A spring damper in a robot's wheel suspension rocks about 13 degrees each way on a pin, with every bump of the floor, and pushes on it with up to 262 N. The pin passes through an aluminium fork 37.6 mm wide with 8 mm bores, whose 14.4 mm slot holds the damper's 14 mm wide eye, also bored 8 mm. It gets no grease, it must come out with hand tools when the damper is changed, and the yearly need is 2,000.

Strength is no issue: 262 N over two sections of 50 mm² is under 3 MPa of shear. Wear is, because the eye rocks on the pin without grease. I turn it from 42CrMo4, then harden and grind it.

The shank is 7.96 mm, which leaves 0.04 mm in the 8 mm bores, so it slides in by hand without rattling. A head 12 mm across and 2.5 mm thick stops it on one side. On the other, a 6 mm groove takes a standard spring clip, which a screwdriver removes.

The groove starts 38 mm from the head, 0.4 mm more than the fork's width, so the clip goes on without forcing the fork together. Another 3 mm of shank behind the groove backs the clip, and its end is chamfered 0.8 mm to find the bores.

CAD program (CadQuery, mm):

```python
"""Anchor pin."""

import cadquery as cq

ARM_T = 4
ARM_GAP = 40
ARM_W = ARM_GAP + 2 * ARM_T
PIVOT_D, EYE_D, PIN_PLAY, PIN_HEAD, PIN_END = 10, 8, 0.04, 2.5, 3
CLIPS = {PIVOT_D: (8, 16, 1), EYE_D: (6, 12, 0.7)}  # DIN 6799: groove, outside, thickness
BUSH_FLANGE = 1
BLOCK_W = ARM_GAP - 2 * BUSH_FLANGE - 0.4


def pin_profile(d, grip=ARM_W):
    """Half section (radius, length from under the head) of a headed pin with a groove for a DIN 6799 clip."""
    groove, _, t = CLIPS[d]
    r, head, start = (d - PIN_PLAY) / 2, d / 2 + 2, grip + 0.4
    width = 1.1 if t == 1 else 0.9
    end = start + width + PIN_END
    return [(0, -PIN_HEAD), (head, -PIN_HEAD), (head, 0), (r, 0), (r, start), (groove / 2, start), (groove / 2, start + width), (r, start + width), (r, end - 0.8), (r - 0.8, end), (0, end)]


d = EYE_D
grip = BLOCK_W

pin = (
    cq.Workplane("XZ")
    .polyline(pin_profile(d, grip))
    .close()
    .revolve(360, (0, 0, 0), (0, 1, 0))
)

result = pin
```
